Ten of these carry the 8 mm stainless shafts of a pool robot's running gear, so 300,000 are needed a year. Each fits a plastic frame's bore, 12 mm across and at least 5.3 mm deep, with a keyway 2.1 mm wide that reaches 6.9 mm from the axis and 2.9 mm down from the face. A shaft collar, hub or pinion turns at least 1.4 mm off that face and must not rub on the frame. At the cross shaft's right end the pinion carries a sliding pawl in an open pocket, and the bush's flange must keep it in; the pawl's opening round the shaft is 14.7 mm between its flat sides. Wheel shafts turn at up to 36 rpm and the cross shaft at 110 rpm, under water with fine grit and no grease. Track tension loads the worst place with about 55 N; a jammed track at peak motor torque brings about 320 N for a moment.

Water is the only lubricant here, and acetal runs well in it against stainless steel. At this number it has to be a simple moulding from a two-plate tool.

The bore is 8.2 mm, which leaves 0.2 mm for water and fine grit. It is 6.2 mm long with the flange, so the jam load gives 320 / (8 x 6.2) = 6.5 MPa, and normal running about 1 MPa.

The flange is 16 mm across and 1.2 mm thick, so it overlaps each flat side of the pawl's opening by 0.65 mm and keeps the pawl in. It takes end thrust from the collar and leaves 0.2 mm of play at the tightest place. That neighbour also stops the bush from coming out, so it can slide in at 11.9 mm without a press fit, which would close the bore. A key 1.8 mm wide and 2.6 mm long stops it from turning, so the wear stays inside the bush. The far end is tapered to find the hole.

The model, in build123d:

```python
"""Bush."""

from build123d import *

BUSH_D, BUSH_LENGTH, BUSH_FLANGE, BUSH_KEY = 12, 5, 1.2, (6.7, 1.8, 2.6)  # the key: radius, width, length


def block(x0, x1, y0, y1, z0, z1):
    return Solid.make_box(abs(x1 - x0), abs(y1 - y0), abs(z1 - z0), Plane((min(x0, x1), min(y0, y1), min(z0, z1))))


r, (key, width, length) = BUSH_D / 2 - 0.05, BUSH_KEY
with BuildPart() as bush:
    with BuildSketch(Plane.XZ):
        Polygon((4.1, -BUSH_FLANGE), (8, -BUSH_FLANGE), (8, 0), (r, 0), (r, BUSH_LENGTH - 0.6), (r - 0.4, BUSH_LENGTH), (4.1, BUSH_LENGTH), align=None)
    revolve(axis=Axis.Z)
    add(block(5, key, -width / 2, width / 2, 0, length))

result = bush.part
```
